The brush roller of a pool cleaner needs a core that carries soft brush mats and passes the drive along.

- End plugs: each enters 22 mm, centres in a 35 mm bore, and drives through four pairs of ribs at 90 degrees. The ribs of a pair stand 10.1 mm apart. The plug's body between them has a radius of 15.4 mm.
- The plugs' flanges stand 262 mm apart.
- Brush: four quarter mats that lie on a 40 mm round. Where two mats meet, their edge hooks form one foot along the whole length: neck 3.94 mm wide, head 5.34 mm wide, from 1.33 to 2.75 mm below the surface.
- Users change the mats by hand with the roller in place.
- Torque: 2.4 N m if the brush jams.
- Pool water inside and out.
- 60,000 a year.

Everything asked for runs straight along the length, so one extruded section can do it all, and sawing to 262 mm finishes the part. PVC holds such a section well and doesn't corrode.

The wall between the 40 mm outside and the 35 mm bore is 2.5 mm, but the hooks need a slot 2.9 mm deep, which would break through. Four lands inside, 10 mm wide and reaching in to a radius of 15.7 mm, solve that: each slot lies over a land and keeps 1.4 mm beneath it.

The same lands are the keys for the plugs' ribs. At a jam, 2.4 N m make about 36 N on each, or some 2 MPa on its flank.

The slot is 4 mm wide at its mouth and 5.8 mm below the 1.3 mm lips. The mouth is flared, so a thumb can press the hooks in.

The part in CadQuery (millimetres):

```python
"""Roller tube."""

import cadquery as cq

TUBE = 40
TUBE_BORE = 35
KEYS = 4
KEY_WIDTH = 10
KEY_HEIGHT = 1.8
SLOT_MOUTH, SLOT_WIDTH, SLOT_LIP, SLOT_DEPTH = 4, 5.8, 1.3, 2.9
ROLLER_HALF = 131


def mirrored(corners):
    """A half outline, and its image across u = 0."""
    return corners + [(-u, v) for u, v in reversed(corners)]


half = ROLLER_HALF

r, mouth, width = TUBE / 2, SLOT_MOUTH / 2, SLOT_WIDTH / 2
slot = [(mouth + 0.6, r + 0.3), (mouth, r - 0.5), (mouth, r - SLOT_LIP), (width, r - SLOT_LIP), (width, r - SLOT_DEPTH)]

keys = (
    cq.Workplane("XY")
    .polarArray(TUBE_BORE / 2 - KEY_HEIGHT + 1.5, 0, 360, KEYS)
    .rect(3, KEY_WIDTH)
    .extrude(half, both=True)
)
groove = cq.Workplane("XY").polyline(mirrored(slot)).close().extrude(half, both=True)

tube = cq.Workplane("XY").circle(r).circle(TUBE_BORE / 2).extrude(half, both=True).union(keys)
for k in range(KEYS):
    tube = tube.cut(groove.rotate((0, 0, 0), (0, 0, 1), k * 360 / KEYS))

result = tube
```
